Below the robot's doors, the front edge of a metal floor plate shows. Cover it with a sill that continues the robot's outline, 410 × 490 mm with 75 mm corners.

Datum: robot's centre on the floor, y rearward, z up. The plate lies between z = 244 and 249. Its outline is 12 mm inside the robot's, and it has M4 threads at x = 0 and ±110, y = −211.

A lidar scans just below, so nothing may come under z = 241. Doors come down to z = 262. The side covers begin at y = −172. A compartment's front flange, x = ±173, has its face at y = −196 and comes down to z = 261. The compartment's tray juts out further, to y = −218 between x = ±151, with its underside at z = 317; it lifts out once its two screws are slack. At each side a belt guard, between y = −193 and −174 and out to x = ±181.5, also comes down to z = 261.

Goods get dragged across it, and shoes and trolleys knock it. It must come off from above, with both doors raised. 2,000 a year.

The sill matches the moulded covers round it, so it is ABS with a 3 mm wall, made in a simple two-part mould.

It is a hollow strip from z = 241 to 260: level with the top of the lidar's view, and 2 mm under the lowered doors. It hangs over the plate's edge and hides it. The ends wrap round both corners and stop 1 mm before the side covers. The upper edge has a 10 mm radius, so goods slide over it and knocks glance off.

Three wells sink from the top to the plate. Each has a 3 mm floor that rests on the metal, so the screws clamp solid plastic and their heads lie below the surface. The tray hangs over them, 57 mm above the sill, so they are undone from above with a bent hex key, or with a straight driver once the tray is lifted out. The sill can't be lifted straight up, as the belt guards stand 1 mm above its ends. It slides 25 mm forward, which brings its ends to y = −198 and its back edge to y = −223, clear of guards and tray, and then lifts off.

The back is cut away 2 mm in front of the compartment's flange and 3 mm beyond it at each side, so either part can be removed alone.

The model, in CadQuery:

```python
"""Sill."""

import math
import cadquery as cq

HALF_W, HALF_D, CORNER = 205, 245, 75
WALL = 3
ROOT_R = WALL / 2
SEAT_R = 1
SLOT_TOP = 241
SILL_TOP = 260
SILL_BLEND = 10
SKIN_FRONT = -172
PLATE_T = 5
FLOOR_Z = 244
FLOOR_TOP = FLOOR_Z + PLATE_T
UPRIGHT_Y = (-193, 32)
LINER_FLANGE = 346


def rise(length, angle):
    return length * math.tan(math.radians(angle))


def plan(inset):
    """The robot's rounded outline, drawn in by inset."""
    return (
        cq.Sketch()
        .rect(2 * (HALF_W - inset), 2 * (HALF_D - inset))
        .vertices()
        .fillet(CORNER - inset)
    )


SILL_SCREWS = [(x, -211) for x in (-110, 0, 110)]


def wells(wall=0.0):
    """Sunk screw seats: their outside, or what lies wall inside it."""
    r, length = 8 - wall, 40
    cup = (
        cq.Workplane(obj=cq.Solid.makeCone(r, r + rise(length, 1), length))
        .faces("<Z")
        .edges()
        .fillet(SEAT_R + (WALL - wall) / 2)
        .val()
    )
    return (
        cq.Workplane("XY", origin=(0, 0, FLOOR_TOP + wall))
        .pushPoints(SILL_SCREWS)
        .eachpoint(lambda loc: cup.moved(loc), useLocalCoordinates=True)
    )


def sill_body(inset, taper=1):
    return (
        cq.Workplane("XY", origin=(0, 0, SLOT_TOP))
        .placeSketch(plan(inset))
        .extrude(SILL_TOP - inset - SLOT_TOP, taper=taper)
        .faces(">Z")
        .edges()
        .fillet(SILL_BLEND - inset)
    )


# the inside of the moulding less the wells that stand in it, with their roots rounded
hollow = (
    sill_body(WALL)
    .cut(wells())
    .faces(">Z")
    .edges("%CIRCLE")
    .edges(cq.selectors.RadiusNthSelector(0))
    .fillet(ROOT_R)
)

behind = (
    cq.Workplane("XY", origin=(0, SKIN_FRONT - 1, 0))
    .box(2 * HALF_W + 10, 2 * HALF_D, SILL_TOP + 10, centered=(True, False, False))
)

# round the compartment's flange
flange = (
    cq.Workplane("XY")
    .box(
        LINER_FLANGE + 6,
        2 * (WALL + 2 - UPRIGHT_Y[0]),
        SILL_TOP,
        centered=(True, True, False),
    )
    .edges("|Z")
    .fillet(3)
)
screw_holes = cq.Workplane("XY").pushPoints(SILL_SCREWS).circle(2.5).extrude(SILL_TOP)

result = (
    sill_body(0)
    .cut(hollow)
    .cut(wells(WALL))
    .cut(behind)
    .cut(flange)
    .cut(screw_holes)
)
```
